This part joins a pulled rod to a crank pin. The pin runs in a spherical plain bearing, 40 × 62 mm, whose outer ring is 22 mm wide and must sit tight and central about the pin's centre, the datum. The rod is Ø40 and ends 95 mm from there. A stud M24 reaches 36 mm out of it. A Ø6 pin 40 mm long, 24 mm from the rod's end, crosses stud and eye and stops them turning; its hole is drilled through both together once the eye is tight on the rod.

The pull swings between 16 and 38 kN in every cycle while the crank turns. The part moves in a slot 50 mm wide whose floor lies 54 mm from the datum. At the very end of the crank's travel, with the stop's buffer squeezed flat, the rod leans 14.4° into that floor, where a groove takes it. Grease and dust are present. 300 per year.

The slot decides the width: 44 mm leaves 3 mm a side. A round head of R42 clears the slot's floor by 12 mm and leaves 11 mm of steel round the bearing. The two sides together have about 1,030 mm², so 38 kN gives a mean of 37 MPa, low enough for a load that comes back every cycle.

The bearing is pressed in from one face, into a bore of Ø61.975, and stops on a shoulder where the hole narrows to Ø56. That centres it in the width.

The neck is 48 × 44 mm, so at least 10 mm of wall surrounds the M24 thread. It runs into the head through hollows of R24. At the rod's full lean the neck's corner reaches 95 × sin 14.4° + 24 × cos 14.4° = 47 mm towards the slot's floor, and clears it by 7 mm. The thread is 41 mm long for a stud of 36. A Ø6 hole crosses it for the pin. The program shows it, but it is left out when the eye is milled: where the thread comes tight can't be foretold, so eye and stud are drilled together on the tightened rod. The shape is one flat outline, milled from C45 bar in two set-ups.

The part in CadQuery (millimetres):

```python
"""Rod eye."""

import math
import cadquery as cq

LEAD_IN = 1
FIRM_PRESS = 0.025  # an outer ring that sits in aluminium, or that swings under load
GE40 = (40, 62, 22)  # bore, outside, width
EYE_R = 42
EYE_W = 44
EYE_NECK = 95
EYE_STUD = (24, 36)
STUD_PITCH = 3
LOCK_PIN = (6, 40)
LOCK_PIN_AT = 24
EYE_HALF = EYE_STUD[0]
HOLLOW_R = 24
CORNER_R = 2


def polar(radius, angle):
    return radius * math.cos(math.radians(angle)), radius * math.sin(math.radians(angle))


def tangent(a, b):
    """Angle of the outward normal of the line that runs from circle a to circle b."""
    return math.degrees(math.atan2(b[1] - a[1], b[0] - a[0]) - math.acos((a[2] - b[2]) / math.dist(a[:2], b[:2])))


def eye_outline():
    """The eye, run into its neck by a hollow on each side."""
    x, y = -EYE_R - 10, EYE_HALF + HOLLOW_R
    angle = tangent((0, 0, EYE_R), (x, y, -HOLLOW_R))  # a negative radius is a hollow
    eye_x, eye_y = polar(EYE_R, angle)
    dx, dy = polar(HOLLOW_R, angle)
    start_x, start_y = x - dx, y - dy
    dx, dy = polar(HOLLOW_R, (angle + 90) / 2)
    middle_x, middle_y = x - dx, y - dy
    return (
        cq.Workplane("XY", origin=(0, 0, -EYE_W / 2))
        .moveTo(-EYE_NECK, -EYE_HALF)
        .lineTo(x, -EYE_HALF)
        .threePointArc((middle_x, -middle_y), (start_x, -start_y))
        .lineTo(eye_x, -eye_y)
        .threePointArc((EYE_R, 0), (eye_x, eye_y))
        .lineTo(start_x, start_y)
        .threePointArc((middle_x, middle_y), (x, EYE_HALF))
        .lineTo(-EYE_NECK, EYE_HALF)
        .close()
    )


def tapped_stud():
    """The room of the stud's thread and its tapping drill, along x from the end of the neck."""
    size, length = EYE_STUD[0], EYE_STUD[1] + 5
    r, depth = (size - STUD_PITCH) / 2, length + 3 * STUD_PITCH
    return (
        cq.Workplane("XY")
        .polyline([
            (-EYE_NECK, 0),
            (-EYE_NECK, size / 2),
            (length - EYE_NECK, size / 2),
            (length - EYE_NECK, r),
            (depth - EYE_NECK, r),
            (depth + 0.6 * r - EYE_NECK, 0),
        ])
        .close()
        .revolve(360, (0, 0, 0), (1, 0, 0))
    )


_, outer, width = GE40

eye = eye_outline().extrude(EYE_W).edges("|Z and <X").fillet(CORNER_R)

# bearing seat with its lead-in, and the way through below it
eye = (
    eye.faces(">Z").workplane(origin=(0, 0, 0))
    .hole(outer - FIRM_PRESS, (EYE_W + width) / 2)
    .faces(">Z").edges(cq.selectors.NearestToPointSelector((0, 0, EYE_W / 2)))
    .chamfer(LEAD_IN)
)
eye = eye.cut(cq.Workplane("XY", origin=(0, 0, -EYE_W / 2)).circle((outer - 6) / 2).extrude(EYE_W / 2))

# lock pin and stud
eye = eye.cut(
    cq.Workplane("XY", origin=(LOCK_PIN_AT - EYE_NECK, 0, -EYE_W / 2)).circle(LOCK_PIN[0] / 2).extrude(EYE_W)
)
eye = eye.cut(tapped_stud())

result = eye
```
